A fire monitor turns on two swivels, each driven by a worm. This is the wheel that the worm turns.

- Worm: hardened stainless, module 2, single start, right-handed, 28 mm pitch diameter, 32.4 mm over its threads, 92 mm from the swivel's axis, at level 20.
- Levels run up the axis. The case's floor is at 10, and its room is 164 mm across.
- The turning casting sits on top at level 34, with eight M5 threads on 69 mm radius, reached from below.
- A bearing's outer ring, 125 mm across, fills levels 23 to 36. The casting holds its top 2 mm, and this part the rest. Below 23, parts up to 108 mm across stand still inside it.
- An 8 mm stop pin sits at 66 mm radius, 15° anticlockwise from one of the M5 threads as seen from above, and runs in a groove in the floor.
- Torque: up to 98 N m, slow, in grease.
- 120 a year.

A centre distance of 92 mm less the worm's 14 mm leaves a 78 mm pitch radius, hence 78 teeth of module 2. 98 N m there is 1.26 kN at the teeth. Phosphor bronze runs well against a hardened worm at low speed.

I hob plain helical teeth at the worm's 4° lead angle instead of throated ones. The wheel's height then needs no setting, but the contact is small. To share the load I make the teeth longer, 1.1 modules above the pitch line. By my estimate two pairs then always carry. Even so, each contact bears about 900 MPa at 98 N m, and bronze worm wheels are rated for only about 500 in lasting service. The flanks will yield and bed in, so wear is to be tested at 98 N m before the wheel goes into use. If it wears too fast, the teeth must be throated, so that they bear along a line.

The blank is turned from cast tube. Teeth fill levels 12 to 28, 2 mm clear of the floor. A step in the bore, from 118 to 125 mm at level 23, traps the bearing's ring against the casting. Eight counterbored holes sink the screw heads, and the pin sits in a 10 mm deep seat.

CAD program (build123d, mm):

```python
"""Worm wheel."""

import math
from build123d import *

MODULE = 2
WHEEL_TEETH = 78
WORM_PITCH_D = 28
ADDENDUM = 1.1
WORM_LEVEL = 20
LEAD_ANGLE = math.degrees(math.atan(MODULE / WORM_PITCH_D))
WHEEL_LEVEL = 12
WHEEL_FACE = 16
JOINT_LEVEL = 34
WHEEL_BOLT_R = 69
STOP_R = 66
STOP_ANGLE = 15
STOP_PIN = (8, 16)
STOP_SEAT = 10
WHEEL_BOLTS = 8
CUT = Mode.SUBTRACT


def sin(degrees):
    return math.sin(math.radians(degrees))


def cos(degrees):
    return math.cos(math.radians(degrees))


def tan(degrees):
    return math.tan(math.radians(degrees))


def circle_of(radius, count, start=0):
    return [(radius * cos(start + 360 * k / count), radius * sin(start + 360 * k / count)) for k in range(count)]


def half_section(*points):
    """The section of a round piece as (diameter, z); a third number chamfers that corner."""
    corners = [Vector(p[0] / 2, 0, p[1]) for p in points]
    outline = []
    for k, (corner, point) in enumerate(zip(corners, points)):
        neighbours = (corners[k - 1], corners[(k + 1) % len(corners)])
        outline += [corner + (n - corner).normalized() * point[2] for n in neighbours] if len(point) > 2 else [corner]
    return Face(Wire.make_polygon(outline))


def turn(*points, mode=Mode.ADD):
    revolve(half_section(*points), Axis.Z, mode=mode)


def peg(diameter, z0, z1, places=((0, 0),), mode=Mode.ADD):
    """Cylinders from z0 to z1 along each place's z."""
    with Locations(*places):
        add(Solid.make_cylinder(diameter / 2, z1 - z0, Plane((0, 0, z0))), mode=mode)


def holes(diameter, z0, z1, places=((0, 0),)):
    peg(diameter, z0, z1, places, CUT)


def gear_outline(module, teeth, backlash=0, addendum=1):
    """Involute teeth of 20 degrees, with a gap on +x."""
    pitch = module * teeth / 2
    base = pitch * cos(20)
    involute = lambda r: math.degrees(math.tan(a := math.acos(min(1, base / r))) - a)
    flank = [(r, 90 / teeth + math.degrees(backlash / 2 / pitch) + involute(r) - involute(pitch)) for r in (pitch - addendum * module, pitch, pitch + addendum * module)]
    edges = []
    for k in range(teeth):
        rise, fall, after = ([(r * cos(360 * n / teeth + s * a), r * sin(360 * n / teeth + s * a)) for r, a in flank] for n, s in ((k, 1), (k + 1, -1), (k + 1, 1)))
        root = Vector(pitch - 1.25 * module, 0).rotate(Axis.Z, 360 * (k + 1) / teeth)
        edges += [Edge.make_three_point_arc(*rise), Edge.make_line(rise[2], fall[2]), Edge.make_three_point_arc(*fall[::-1]), Edge.make_three_point_arc(fall[0], root, after[0])]
    return Wire(edges)


# Helical teeth where a worm wheel's are throated, since the hob feeds only along the axis
# With a contact ratio of 2.08 two teeth always carry: about 900 MPa each at 98 N m, above the 500 or so that bronze worm wheels are rated for in lasting service, so wear is to be tested
twist = math.degrees(WHEEL_FACE / 2 * tan(LEAD_ANGLE) / (MODULE * WHEEL_TEETH / 2))
with BuildPart() as wheel:
    add(Solid.make_loft([gear_outline(MODULE, WHEEL_TEETH, addendum=ADDENDUM).moved(Pos(0, 0, WORM_LEVEL + s * WHEEL_FACE / 2) * Rot(0, 0, s * twist)) for s in (-1, 1)], ruled=True))
    peg(149, WHEEL_LEVEL + WHEEL_FACE, JOINT_LEVEL)
    turn((0, WHEEL_LEVEL), (118, WHEEL_LEVEL), (118, 23), (125, 23), (125, JOINT_LEVEL), (0, JOINT_LEVEL), mode=CUT)
    holes(5.5, WHEEL_LEVEL, JOINT_LEVEL, circle_of(WHEEL_BOLT_R, WHEEL_BOLTS))
    holes(9.5, WHEEL_LEVEL, WHEEL_LEVEL + 5.5, circle_of(WHEEL_BOLT_R, WHEEL_BOLTS))
    holes(STOP_PIN[0], WHEEL_LEVEL, WHEEL_LEVEL + STOP_SEAT, circle_of(STOP_R, 1, STOP_ANGLE))

result = wheel.part
```
